On a sowing unit, an M12 screw compresses a spring that keeps a press wheel on the ground, and this part is the screw's fixed thread. It is welded across the rear edges of two upright 8 mm steel plates, 21 mm apart inside and 37 over their outsides, whose rear edges run straight to 15 mm below the screw's axis, then round off to tips 4 mm lower. The spring pushes the screw rearward, away from the plates, with up to 1.1 kN. A lock nut tightens against the rear, and a stop bar swings to 19 mm above the axis. Sixty a year, outdoors.

The part is a small bridge with a thread in its middle. I make it 37 mm wide, flush with the outsides of both plates, so that the weld can run down each end. Its height is 30 mm: down to where the plates' rear edges begin to round off, and 4 mm clear of the stop bar above.

At 10 mm thick it gives the M12 screw nearly six turns of thread. Over the 35 mm between the welds at its ends, 1.1 kN bends it with nearly 10 N m; beside the hole that is about 32 MPa, so S235 will do.

Because the spring pushes the plate off its supports, the welds are in tension. Two 30 mm runs with a 2 mm throat see about 9 MPa. The blank is laser-cut, then drilled and tapped square to its face, where the lock nut also needs a flat seat.

The model, in FreeCAD:

```python
"""Rock nut plate."""

import FreeCAD as App
import Part
from FreeCAD import Vector

LINK_T = 20
CHEEK_T = 8
ROCK_NUT = (30, 10)

CHEEK_Y = (LINK_T + 1 + CHEEK_T) / 2
GRIPS = {  # what each of the machine's pins passes through; the link pin's grip is the width over both plates
    "Link pin": 2 * CHEEK_Y + CHEEK_T,
}
width, height = GRIPS["Link pin"], ROCK_NUT[0]
t = ROCK_NUT[1]

plate = Part.makeBox(t, width, height, Vector(-t / 2, -width / 2, -height / 2))
corners = [e for e in plate.Edges if e.BoundBox.XLength > t / 2]
plate = plate.makeFillet(2, corners)

hole = Part.makeCylinder(12 / 2, t + 2, Vector(-t / 2 - 1, 0, 0), Vector(1, 0, 0))

result = plate.cut(hole)
Part.show(result)
```
